- Holds a radar dome ahead of a boat's mast, with a horn hung below.
- Datum: the middle of the radar's mounting face, y forward in that face. The face is level under way.
- Mast front: 3 mm 5052 aluminium, flat for about 203 mm of width. It crosses the mounting face 333 mm behind the datum, at 105 degrees above it and 75 below.
- Radar: 6.5 kg, four M8 screws at x = ±70.75 mm, y = ±116.5 mm.
- Horn: 1.3 kg, two M6 screws at x = ±25 mm, y = -215 mm.
- Slams of 5 g: 320 N at the radar and 64 N at the horn, so 114 N m at the mast.
- Salt spray. One a boat, 40 a year.

A flat 4 mm plate, 200 mm wide, would see 114 N m on 0.53 cm³ at the mast: 214 MPa, more than this sheet stands. Folding both sides down makes a channel with 7.7 cm³, and the stress falls to 15 MPa.

The flanges are 55 mm deep at the mast, where the bending is greatest, and taper to 32 mm at the tip. The channel is 200 mm wide outside, so it lands on the flat of the mast's front. Its root is cut to the mast's slope for welding.

It is laser cut and folded from 5052-H32, the mast's alloy. The plate ends 140 mm ahead of the datum, just past the front screws. The radar's holes are 10 mm and the horn's 6.6 mm.

CAD program (build123d, mm):

```python
"""Radar bracket, drawn in its place on the mast: y runs forward from the mast's middle, and z up from the deck.

The brief's datum is the origin of RADAR, 292 mm ahead and 928 mm up; its face leans 5 degrees forward.
"""

import math
from build123d import *

def sin(a):
    return math.sin(math.radians(a))


def cos(a):
    return math.cos(math.radians(a))


def tan(a):
    return math.tan(math.radians(a))


def corners(x, y):
    return [(x, y), (-x, y), (-x, -y), (x, -y)]


SIDES = (1, -1)  # starboard, port
STARBOARD = (1, 0, 0)
UP = (0, 0, 1)
CLEAR = {4: 4.5, 5: 5.5, 6: 6.6, 8: 9, 10: 11, 12: 13.5}  # clearance holes by thread
BEND = 1.5  # inside bend radius, in thicknesses
MAST_T = 3
BASE = (410, 310, 8)
DAMPER_H = 35
FOOT_T = 10
FOOT_Z = BASE[2] + DAMPER_H + FOOT_T
COLUMN_X, COLUMN_Y = 152, 117  # half sizes inside, at the foot
COLUMN_TAPER, AFT_RAKE, FRONT_RAKE = 2.9, 6.2, 10
TRIM = 5  # head plate and radar bracket lean forward, to be level under way
HEAD = Plane((0, -158, 1228), STARBOARD, (0, sin(TRIM), cos(TRIM)))
RADAR = Plane((0, 292, 928), STARBOARD, HEAD.z_dir)
RADAR_HOLES = corners(141.5 / 2, 233 / 2)
BRACKET_T, BRACKET_W, BRACKET_END, BRACKET_DEPTH = 4, 192, 140, (55, 32)
HORN_HOLES = [(s * 25, -215) for s in SIDES]


def holes(d, points, z0, z1, plane=Plane.XY):
    """Holes through the points of a plane, from z0 to z1 along its normal."""
    add([Solid.make_cylinder(d / 2, abs(z1 - z0), Plane(plane.from_local_coords((x, y, min(z0, z1))), z_dir=plane.z_dir)) for x, y in points], mode=Mode.SUBTRACT)


def folded(base, leaves, t, outward, slit=0.3):
    """Sheet that lies outside a flat base and its leaves. base: corners; leaves: {k: far corners of the leaf on the side from corner k}."""
    base, radius, solids, folds = [Vector(p) for p in base], BEND * t, [], []
    flat = Face(Wire.make_polygon(base))
    normal, middle = flat.normal_at() * math.copysign(1, flat.normal_at().dot(Vector(outward))), flat.center()
    for k, far in leaves.items():
        a, b, far = base[k], base[(k + 1) % len(base)], [Vector(p) for p in far]
        along = (b - a).normalized()
        out, down = ((p - along * p.dot(along)).normalized() for p in (a - middle, far[0] - a))
        angle = out.get_angle(down)
        back = radius * tan(angle / 2)
        flat = flat.split(Plane(a - out * back, z_dir=-out))
        leaf = Face(Wire.make_polygon([a + along * slit, far[0] + along * slit, far[1] - along * slit, b - along * slit])).split(Plane(a + down * back, z_dir=down))
        solids.append(Solid.extrude(leaf, (normal * cos(angle) + out * sin(angle)) * t))
        root = leaf.edges().sort_by(Axis(a, down))[0]
        folds.append((a - out * back, b - out * back, along, out, angle, sorted((Vector(v) - a).dot(along) for v in root.vertices())))
    for a, b, along, out, angle, root in folds:
        side = sorted((Vector(v) - a).dot(along) for v in flat.vertices() if abs((Vector(v) - a).dot(out)) < 1e-4)
        start, end = a + along * (max(side[0], root[0]) + 1), a + along * (min(side[-1], root[-1]) - 1)
        solids.append(Solid.revolve(Face(Wire.make_polygon([start, end, end + normal * t, start + normal * t])), angle, Axis(a - normal * radius, normal.cross(out))))
    add([Solid.extrude(flat, normal * t), *solids])


def column_x(z):
    return COLUMN_X - (z - FOOT_Z) * tan(COLUMN_TAPER)


def column_y(z, front):
    return (COLUMN_Y - (z - FOOT_Z) * tan(FRONT_RAKE)) if front else (-COLUMN_Y - (z - FOOT_Z) * tan(AFT_RAKE))


def column_corner(side, front, z):
    return Vector(side * column_x(z), column_y(z, front), z)


def column_meets(plane, front, below=0):
    """The height at which the column's front or back meets a plane."""
    foot, step = column_corner(1, front, 0), column_corner(1, front, 1) - column_corner(1, front, 0)
    return ((plane.origin - foot).dot(plane.z_dir) - below) / step.dot(plane.z_dir)


def root(side, drop):
    z = column_meets(RADAR, True, BRACKET_T + drop)
    return Vector(side * BRACKET_W / 2, column_y(z, True), z) + RADAR.y_dir * MAST_T / cos(FRONT_RAKE + TRIM)

def tip(side, drop):
    return RADAR.from_local_coords((side * BRACKET_W / 2, BRACKET_END, -BRACKET_T - drop))

deep, shallow = BRACKET_DEPTH
with BuildPart() as part:
    folded([root(1, 0), tip(1, 0), tip(-1, 0), root(-1, 0)], {0: (root(1, deep), tip(1, shallow)), 2: (tip(-1, shallow), root(-1, deep))}, BRACKET_T, UP, 0)
    holes(10, RADAR_HOLES, -BRACKET_T, 0, RADAR)
    holes(CLEAR[6], HORN_HOLES, -BRACKET_T, 0, RADAR)

result = part.part
```
